Three lengthwise members tie the two cross members of a driverless vehicle's chassis together. One piece must serve all three places.

Measure x from the member's middle, and heights from its centreline.

- The cross members' facing sides are at x = ±285 mm.
- An electrical plate lies on top, at +20 mm, held by M5 screws at x = ±265.
- Under the two outer members, at −20 mm, hang a pivot fork centred at x = −250 and a spring seat 50 mm across at x = 130. A rubber buffer with an M6 stud screws in from below at x = 85.
- Outriggers beyond the cross members carry casters and pass up to 380 N m of bending into each end.
- The spring pushes up with up to 460 N.
- All neighbours but the plate and the buffer are steel and permanently joined.
- Indoor use; 300 a year.

Top and underside are fixed 40 mm apart, and the ends must take bending, so a 40 × 40 × 3 mm square tube in S235 fits directly. It welds readily to its neighbours and is simply sawn to 570 mm.

The worst section is at a plate screw, close to the end, where a 7 mm hole weakens the upper wall. The section modulus there is about 4200 mm³, so 380 N m gives some 90 MPa, well under the steel's 235.

A 3 mm wall is thin for a thread that must hold, and the inside can't be reached. The holes are therefore sized for rivet nuts: 7 mm for M5 in the upper wall and 9 mm for M6 in the lower. Each goes through one wall only. The middle member doesn't need the buffer's hole, but drilling all three alike leaves one piece to stock and none to mix up.

The part in build123d (millimetres):

```python
"""Long tube."""

from build123d import *

RIVET_NUT_HOLE = {5: 7, 6: 9}
TUBE, TUBE_WALL, TUBE_R = 40, 3, 4.5
POST_X = 305
TUBE_SCREW_X = 265
BUFFER_X = 85
CUT = Mode.SUBTRACT


def circles(points, diameter):
    """A sketch of like circles, for a pattern of holes or bosses."""
    with BuildSketch() as pattern:
        with Locations(*points):
            Circle(diameter / 2)
    return pattern.sketch


def tube_section(width, height, wall, radius):
    with BuildSketch() as section:
        RectangleRounded(width, height, radius)
        RectangleRounded(width - 2 * wall, height - 2 * wall, radius - wall, mode=CUT)
    return section.sketch


LONG_L = 2 * POST_X - TUBE
length = LONG_L
holes = [-TUBE_SCREW_X, TUBE_SCREW_X]
diameter = RIVET_NUT_HOLE[5]
below = [BUFFER_X]

with BuildPart() as tube:
    extrude(Plane.YZ * tube_section(TUBE, TUBE, TUBE_WALL, TUBE_R), length / 2, both=True)
    extrude(circles([(x, 0) for x in holes], diameter), TUBE / 2, mode=CUT)
    for x in below:
        extrude(circles([(x, 0)], RIVET_NUT_HOLE[6]), -TUBE / 2, mode=CUT)

result = tube.part
```
